Each front wheel of a pool cleaner turns freely on its own short axle, fixed in the plastic tub. Measured outward from the wall's inner face, a 9.9 mm hole runs through wall and boss to 21.8 mm. A 2 mm thrust washer with a 10.5 mm bore follows, then the wheel's hub, bored 10.3 mm, from 24 to 44 mm. An M5 x 10 screw with a 1 mm washer keeps the wheel on at the outer end, and must not clamp it. The worst load is the flooded cleaner set down on one wheel: 180 N, 36 mm from the datum. A tug on the wheel mustn't draw the axle out. It lives in chlorinated water, and 100,000 are needed a year.

Chlorinated water calls for 316 stainless, and at 100,000 a year a headed blank wastes far less steel than turning this shape from 14 mm bar.

The 14 mm head, 2.5 mm thick, stays inside the tub, so a pull on the wheel draws it against the wall. The shank is 10 mm throughout: 0.1 mm tight in the 9.9 mm hole and 0.3 mm free in the hub. It ends 0.4 mm beyond the hub, so the screw's washer seats on steel and the wheel still turns.

The load acts 36 − 21.8 = 14.2 mm outside the boss. That gives 180 × 14.2 / 98 mm³ = 26 MPa, low for this steel. The M5 thread is 11 mm deep, more than the 9 mm that the screw reaches through its washer, and the drilling stops at 14 mm, outboard of the most stressed section. A 0.5 mm chamfer leads the shank through the hole and into the hub.

The part in CadQuery (millimetres):

```python
"""Stub axle. z runs outward along it from the middle of the cleaner; the wall's inner face, the brief's datum, is at z = 115."""

import cadquery as cq

WALL = 3.5
HUB_OUT = 159
JOURNAL_D = 10
AXLE_END = HUB_OUT + 0.4
AXLE_TAP, AXLE_TAP_DEEP, AXLE_DRILL_DEEP = 5, 11, 14
WELL_X = 123
TUB_X = WELL_X - 4.5


def spun(corners, angle=360):
    """The section (radius, z) revolved about z."""
    return cq.Workplane("XZ").polyline(corners).close().revolve(angle, (0, 0, 0), (0, 1, 0))


def tapped_end():
    tap, drill = AXLE_END - AXLE_TAP_DEEP, AXLE_END - AXLE_DRILL_DEEP
    return spun([(0, AXLE_END + 1), (AXLE_TAP / 2, AXLE_END + 1), (AXLE_TAP / 2, tap), (2.1, tap), (2.1, drill), (0, drill - 1.26)])


STUB_FOOT = TUB_X - WALL - 0.15
STUB = [(0, STUB_FOOT - 2.5), (7, STUB_FOOT - 2.5), (7, STUB_FOOT), (JOURNAL_D / 2, STUB_FOOT), (JOURNAL_D / 2, AXLE_END - 0.5), (JOURNAL_D / 2 - 0.5, AXLE_END), (0, AXLE_END)]

result = spun(STUB).cut(tapped_end())
```
